Wanted: the top of an outrunner motor's rotor, which links the magnet ring to the shaft and drives the propeller. It turns at 36,000 rpm with up to 0.054 N m, and must let cooling air reach the windings.

Heights are from the motor's mounting face. The shaft has a 5.53 mm seat and a collar whose top is at 11.2 mm. The propeller's hub, 13.4 mm across, must sit at 14.2 mm. The steel ring has a 25 mm bore and a 27.2 mm outside, and its top is at 10.7 mm; it must be fixed to this part for good. Fourteen magnets, 4.4 mm wide, line the ring with their tops at 9.65 mm, and need even spacing. The fixed windings reach 10.8 mm high within 10.1 mm of the axis, and the stator reaches 9.4 mm high at 11 mm radius.

Volume is 1,600 a year. Low mass and true running matter most.

True running needs bore, spigot and propeller seat on one axis, so spigot, bore and crown are turned in one chucking from 7075-T6. The bore is 5.5 mm, for 0.03 mm of press on the shaft.

The spigot is 24.96 mm across, which leaves 0.02 mm a side for glue in the ring, and the rim rests on the ring's top. Its lower edge has fourteen notches, 4.44 mm wide. Each magnet is glued into one, against its floor, and that sets both spacing and height. The spigot's 23.6 mm bore clears the stator by 0.8 mm.

The underside at 11.2 mm passes 0.4 mm above the windings. The crown thins from the hub to the rim. Six windows, milled from above, let the air through and leave three pairs of spokes, 1.2 mm wide. A flat 12 mm across, raised 0.6 mm, seats the propeller.

CAD program (CadQuery, mm):

```python
"""Bell."""

import cadquery as cq

STATOR_H = 3.5
STATOR_Z = 5.9
BELL_D, RING_Z, RING_H = 27.2, 5.3, 5.4
RING_WALL = 1.1  # carries the magnets' flux below the steel's knee
RING_BORE = BELL_D - 2 * RING_WALL
POLES = 14
MAGNET_W = 4.4
MAGNET_H = 4
GLUE = 0.02
RING_TOP = RING_Z + RING_H
MAGNET_TOP = STATOR_Z + (STATOR_H + MAGNET_H) / 2
SPIGOT_L = 2.2
SPIGOT_D = RING_BORE - 2 * GLUE
SPIGOT_BORE = 23.6
NOTCH_W = MAGNET_W + 2 * GLUE  # the spigot is castellated: each magnet is glued into a notch, against its floor
BELL_UNDER, RIM_Z, RIM_BEVEL, CONE_Z, SEAT_D, SEAT_Z = 11.2, 12.1, 0.7, 13.6, 12, 14.2
SPOKE_OFFSET, SPOKE_W, SPOKE_HUB_D, WINDOW_CORNER = 3.9, 1.2, 12.4, 1.1
BELL_BORE = 5.5
SHAFT_TOP = 26.6
LEAD_IN = 0.2


def turned(profile):
    """A half section through (radius, z), revolved about z."""
    return cq.Workplane("XZ").polyline(profile).close().revolve(360, (0, 0, 0), (0, 1, 0))


def bell_windows():
    """Three wide and three narrow windows between three pairs of parallel spokes."""
    windows = cq.Workplane("XY").circle(SPIGOT_BORE / 2 - 0.1).circle(SPOKE_HUB_D / 2).extrude(SHAFT_TOP)
    spokes = (
        cq.Workplane("XY")
        .pushPoints([(BELL_D / 2, SPOKE_OFFSET), (BELL_D / 2, -SPOKE_OFFSET)])
        .rect(BELL_D, SPOKE_W)
        .extrude(SHAFT_TOP)
    )
    for angle in (0, 120, 240):
        windows = windows.cut(spokes.rotate((0, 0, 0), (0, 0, 1), angle))
    return windows.edges("|Z").filter(lambda e: abs(e.Center().y) > 0.01).fillet(WINDOW_CORNER)


# each rotor is balanced with epoxy putty between its magnets, which isn't drawn
rim, spigot, low = BELL_D / 2, SPIGOT_D / 2, RING_TOP - SPIGOT_L
notches = (
    cq.Workplane("XY")
    .workplane(offset=MAGNET_TOP)
    .polarArray(spigot, 0, 360, POLES)
    .rect(3, NOTCH_W)
    .extrude(-SPIGOT_L)
)
bell = (
    turned([(BELL_BORE / 2, BELL_UNDER), (SPIGOT_BORE / 2, BELL_UNDER), (SPIGOT_BORE / 2, low), (spigot - LEAD_IN, low), (spigot, low + LEAD_IN),
            (spigot, RING_TOP), (rim, RING_TOP), (rim, RIM_Z - RIM_BEVEL), (rim - RIM_BEVEL, RIM_Z), (SEAT_D / 2, CONE_Z),
            (SEAT_D / 2, SEAT_Z), (BELL_BORE / 2, SEAT_Z)])
    .cut(bell_windows())
    .cut(notches)
)

result = bell
```
